The slider carries a plotter's pen gripper up and down on two fixed rods.

Datum: midway between the rods, in their plane; heights from the table with the pen 3 mm up.

- Rods: 6 mm, at ±24.5 mm, on ball bushings 12 x 19 mm.
- Travel: 13 mm up, 6 mm down, stopped against the head's lugs, which span heights 85 to 102 and reach 7.4 mm forward. Their set screws, at ±24.5 and 93.5 high, need a key from the front.
- The lugs are 21 mm wide, centred on the rods, and stand on the head's wall, whose face is 9.8 mm behind the rods.
- A 5 mm motor shaft at (18, 121 high) reaches 9.2 mm forward.
- A lever's pin lifts at 1.6 mm across, 118.6 high, from 1.5 to 7.5 mm forward.
- A 5 mm spring at -30 mm, 6.7 mm behind the rods, pushes up at 112 high.
- A limit switch hangs above: lever tip at 10 mm, 3 mm behind the rods, pressed to 162 high.
- Gripper in front: M3 at -7 (48.5 and 105.5 high), 3 mm pins at 6.5 (62 and 100 high).
- Nib load 0.5 N, 38 mm forward. Low weight matters. 25 a year.

Every gram here ends up on the nib, so the slider is one PLA print: a plate 70 mm wide and 5 mm thick, with material behind it only where something acts.

Two housings 20.5 mm high hold the bushings. These go in from below against a 1.5 mm lip, in reamed seats of 11.95 mm. Set screws keep them there when the plastic creeps.

The plate would hit the motor's shaft, so it has a slot 8 mm wide and 27 mm long, which covers the whole 19 mm of travel. Two 4 mm holes let a key reach the rods' screws.

On the back, a 14 mm ledge rests on the lever's pin and can lift off it, so the nib floats. One block stops the upward travel. Another stops the downward travel and seats the spring. A finger at the top trips the switch.

It is printed on its front with the housings up. Reamed pin holes place the gripper.

The model, in OpenSCAD:

```openscad
// Slider. x runs across, y forward and z up from the table; the rods' plane is y = 31.

$fn = 96;
eps = 0.01;

M3_CLEAR = 3.4;
INSERT_L = 4;
INSERT_WALL = 0.5;
DOWEL_SEAT = 2.98;
LEAD_IN = 0.4;
BLOCK_W = 32;
HEAD_W = 70;
HEAD_R = 2.5;
WALL_T = 5;
WALL_Y0 = BLOCK_W / 2 + 0.2;
WALL_Y1 = WALL_Y0 + WALL_T;
Z_MOTOR_X = 18;
Z_MOTOR_Z = 121;
LUG_W = 21;
LUG_Z0 = 85;
LUG_Z1 = 102;
ROD_D = 6;
ROD_Y = 31;
ROD_X = (HEAD_W - LUG_W) / 2;
ROD_SCREW_Z = (LUG_Z0 + LUG_Z1) / 2;
SLIDER_Y0 = 39.2;
SLIDER_T = 5;
SLIDER_Z0 = 33.5;
SLIDER_Z1 = 149;
SLIDER_Y1 = SLIDER_Y0 + SLIDER_T;
HOUSING_Y = 22.2;
HOUSING_Z0 = 43.5;
HOUSING_Z1 = 64;
// LM6
BUSH_D = 12;
BUSH_L = 19;
BUSH_SEAT = 11.95;
// set screws that keep the bushings when the plastic creeps
BUSH_SCREW_Z = 48;
BUSH_SCREW_L = 6;
BUSH_SCREW_Y = ROD_Y + BUSH_D / 2 + BUSH_SCREW_L;
// the nib can follow the paper 3 below its level, twice what the arm sags
LIFT = 13;
DROP = 6;
LEDGE_W = 14;
LEDGE_T = 6;
LEDGE_Y = 33;
STOP_W = 10;
STOP_H = 14;
KEY_HOLE = 4;
SHAFT_SLOT = 8;
FINGER_X0 = 6;
FINGER_X1 = 20;
FINGER_T = 5;
SPRING_D = 5;
SPRING_L = 24;
SPRING_SEAT = 14;
SPRING_PLAY = 0.6;
SPRING_AT = [(STOP_W - HEAD_W) / 2, WALL_Y1 + SPRING_D / 2 + SPRING_PLAY, LUG_Z1 - SPRING_SEAT];
LEVER_L = 17;
LEVER_ANGLE = 15;
PIN_D = 4;
LEDGE_Z = Z_MOTOR_Z - LEVER_L * sin(LEVER_ANGLE) + PIN_D / 2;
JAW_X0 = 1;
JAW_X1 = 12;
GRIPPER_SCREW_X = -7;
GRIPPER_SCREW_Z = [48.5, 105.5];
GRIPPER_PINS = [for (z = [62, 100]) [(JAW_X0 + JAW_X1) / 2, z]];
BACK = [-90, 0, 0];
DOWN = [180, 0, 0];
SIDES = [-1, 1];

half = HEAD_W / 2;

// Extrudes a profile in x and z from y toward -y.
module elevation(y, t) {
    translate([0, y, 0]) rotate([90, 0, 0]) linear_extrude(t) children();
}

// A rectangle by its edges.
module rectangle(u0, u1, v0, v1) {
    translate([u0, v0]) square([u1 - u0, v1 - v0]);
}

// A hole down from the face at z = 0, with a lead-in chamfer.
module bore(d, depth, lead = 0) {
    translate([0, 0, -depth]) cylinder(d = d, h = depth + eps);
    if (lead > 0)
        translate([0, 0, -lead])
            cylinder(r1 = d / 2, r2 = d / 2 + lead + eps, h = lead + eps);
}

// Seat of a heat-set insert, with room for the screw down to depth.
module insert_hole(depth = 0, d = 3, length = INSERT_L) {
    bore(d + 2 * INSERT_WALL, length + 1);
    if (depth > 0)
        bore(M3_CLEAR, depth);
}

module plate() {
    elevation(SLIDER_Y1, SLIDER_T)
        difference() {
            offset(r = HEAD_R) offset(delta = -HEAD_R)
                rectangle(-half, half, SLIDER_Z0, SLIDER_Z1);
            // room for the motor's shaft
            translate([Z_MOTOR_X, Z_MOTOR_Z - (LIFT - DROP) / 2])
                hull()
                    for (s = SIDES)
                        translate([0, s * (LIFT + DROP) / 2]) circle(d = SHAFT_SLOT);
            // for the key of the rods' set screws
            for (s = SIDES)
                translate([s * ROD_X, ROD_SCREW_Z]) circle(d = KEY_HOLE);
        }
}

module blocks() {
    elevation(SLIDER_Y0 + eps, SLIDER_Y0 - HOUSING_Y + eps) {
        for (s = SIDES)
            rectangle(s * ROD_X - LUG_W / 2, s * ROD_X + LUG_W / 2, HOUSING_Z0, HOUSING_Z1);
        // upper stop
        rectangle(-half, -ROD_X - ROD_D / 2 - 1.5, HOUSING_Z1 - eps, LUG_Z0 - LIFT);
        // lower stop, and the pen spring's upper seat
        rectangle(-half, STOP_W - half, LUG_Z1 + DROP, LUG_Z1 + DROP + STOP_H);
        // trips the Z switch
        rectangle(FINGER_X0, FINGER_X1, SLIDER_Z1 - FINGER_T, SLIDER_Z1);
    }
}

// a channel, which the head's wall closes
module spring_channel() {
    w = SPRING_D + SPRING_PLAY;
    translate(SPRING_AT)
        linear_extrude(SPRING_L) {
            circle(d = w);
            translate([-w / 2, -SPRING_D]) square([w, SPRING_D]);
        }
}

// ledge that lies on the lever's pin
module ledge() {
    elevation(SLIDER_Y0 + eps, SLIDER_Y0 - LEDGE_Y + eps)
        translate([Z_MOTOR_X - LEVER_L + 1, LEDGE_Z + LEDGE_T / 2])
            square([LEDGE_W, LEDGE_T], center = true);
}

difference() {
    union() {
        plate();
        blocks();
        ledge();
    }
    for (z = GRIPPER_SCREW_Z)
        translate([GRIPPER_SCREW_X, SLIDER_Y1, z]) rotate(BACK)
            insert_hole(length = INSERT_L + eps);
    spring_channel();
    // reamed seats of the dowel pins
    for (p = GRIPPER_PINS)
        translate([p[0], SLIDER_Y1, p[1]]) rotate(BACK)
            bore(DOWEL_SEAT, SLIDER_T + eps, LEAD_IN);
    for (s = SIDES) {
        translate([s * ROD_X, ROD_Y, HOUSING_Z0]) rotate(DOWN) {
            bore(BUSH_SEAT, BUSH_L, LEAD_IN);
            bore(ROD_D + 0.6, HOUSING_Z1 - HOUSING_Z0 + eps);
        }
        translate([s * ROD_X, SLIDER_Y1, BUSH_SCREW_Z]) rotate(BACK)
            insert_hole(SLIDER_Y1 - ROD_Y, length = INSERT_L + SLIDER_Y1 - BUSH_SCREW_Y);
    }
}
```
